- Turns the upward DN50 port of a vacuum tee into a spare DN40 port, in as little height as practical.
- Datum: the common vertical axis; one bolt pattern on each side, both straddling the same horizontal line.
- Below: a DN50 knife-edge flange, 86 mm in diameter and 16 mm thick, with eight 8.4 mm holes on 72.4 mm. Its gasket is 61.65 mm in diameter, its knife edge 55.9 mm. Bolts are M8 x 25, from below.
- Above: a DN40 cap, 70 mm in diameter and 12.7 mm thick, with six 6.7 mm holes on 58.7 mm. Its gasket is 48.15 mm in diameter with a 37 mm hole, its knife edge 41.9 mm. Bolts are M6 x 20, from above.
- Both gaskets are 2 mm copper and hold the faces 0.7 mm apart at first.
- 1e-9 mbar inside; bakes at 150 °C.
- 40 a year.

Two joints of different size must share one short piece. I turn a single disc from 304L bar, 86 mm in diameter and 17.5 mm thick, with a knife edge on each face. There is no tube between them and no weld.

Bolts cannot pass through it. The M8 circle has a radius of 36.2 mm and the cap one of 35 mm, so heads or nuts on top would foul the cap. Each face is therefore tapped for its own bolts.

The M6 holes must be blind. Carried through, they would come out across the lower knife edge, at 28 mm radius, and open a leak. At 10 mm deep they leave nearly 6 mm of metal above the lower gasket's recess, and the M6 x 20 bolts engage 6.6 mm. The M8 holes are 12.5 mm deep, and their bolts engage 8.3 mm.

The 35 mm bore is smaller than the upper gasket's 37 mm hole, so that gasket does not stand into the passage.

The part in CadQuery (millimetres):

```python
"""Reducer flange. CF40 above, CF50 below, both tapped blind."""

from math import radians, tan
import cadquery as cq

CF40 = dict(d=70, n=6, circle=58.7, bolt=6, recess=48.3, knife=41.9)
CF50 = dict(d=86, n=8, circle=72.4, bolt=8, recess=61.8, knife=55.9)
KNIFE_DEPTH, KNIFE_SLOPE, KNIFE_LAND, KNIFE_ROOT_R, RECESS_DEPTH = 0.65, 20, 0.2, 0.5, 1.2
LEAK_GROOVE_W, LEAK_GROOVE_DEPTH, EDGE = 2, 0.8, 0.5
REDUCER_T = 17.5
REDUCER_BORE = 35
REDUCER_THREADS = (10, 12.5)


def bolt_holes(cf, z, depth):
    """Bolt holes from z; they straddle the Y axis, on which the leak-test grooves lie."""
    return (
        cq.Workplane("XY", origin=(0, 0, z))
        .polarArray(cf["circle"] / 2, 90 + 180 / cf["n"], 360, cf["n"])
        .circle(cf["bolt"] / 2)
        .extrude(depth)
    )


def knife_edge(cf, d, z=0, way=1):
    """Gasket recess, knife edge and leak-test grooves in the face at z, which looks along way."""
    wall, tip = cf["recess"] / 2, cf["knife"] / 2
    root = KNIFE_DEPTH + (wall - tip - KNIFE_LAND / 2) * tan(radians(KNIFE_SLOPE))
    depths = [
        (0, 0),
        (wall, 0),
        (wall, root),
        (tip + KNIFE_LAND / 2, KNIFE_DEPTH),
        (tip - KNIFE_LAND / 2, KNIFE_DEPTH),
        (tip - KNIFE_LAND / 2, RECESS_DEPTH),
        (0, RECESS_DEPTH),
        (0, 0),
    ]
    section = (
        cq.Sketch()
        .polygon([(r, z - way * depth) for r, depth in depths])
        .vertices(cq.selectors.NearestToPointSelector((wall, z - way * root, 0)))
        .fillet(KNIFE_ROOT_R)
    )
    recess = cq.Workplane("XZ").placeSketch(section).revolve(360, (0, 0, 0), (0, 1, 0))
    grooves = (
        cq.Workplane("XY", origin=(0, 0, z))
        .rarray(1, (d + cf["recess"]) / 2, 1, 2)
        .rect(LEAK_GROOVE_W, (d - cf["recess"]) / 2 + 1)
        .extrude(-way * LEAK_GROOVE_DEPTH)
    )
    return recess.union(grooves)


result = (
    cq.Workplane("XY")
    .circle(CF50["d"] / 2)
    .extrude(-REDUCER_T)
    .edges("%CIRCLE")
    .chamfer(EDGE)
    .cut(knife_edge(CF40, CF50["d"]))
    .cut(knife_edge(CF50, CF50["d"], -REDUCER_T, -1))
    .cut(cq.Workplane("XY").circle(REDUCER_BORE / 2).extrude(-REDUCER_T))
    .cut(bolt_holes(CF40, 0, -REDUCER_THREADS[0]))
    .cut(bolt_holes(CF50, -REDUCER_T, REDUCER_THREADS[1]))
)
```
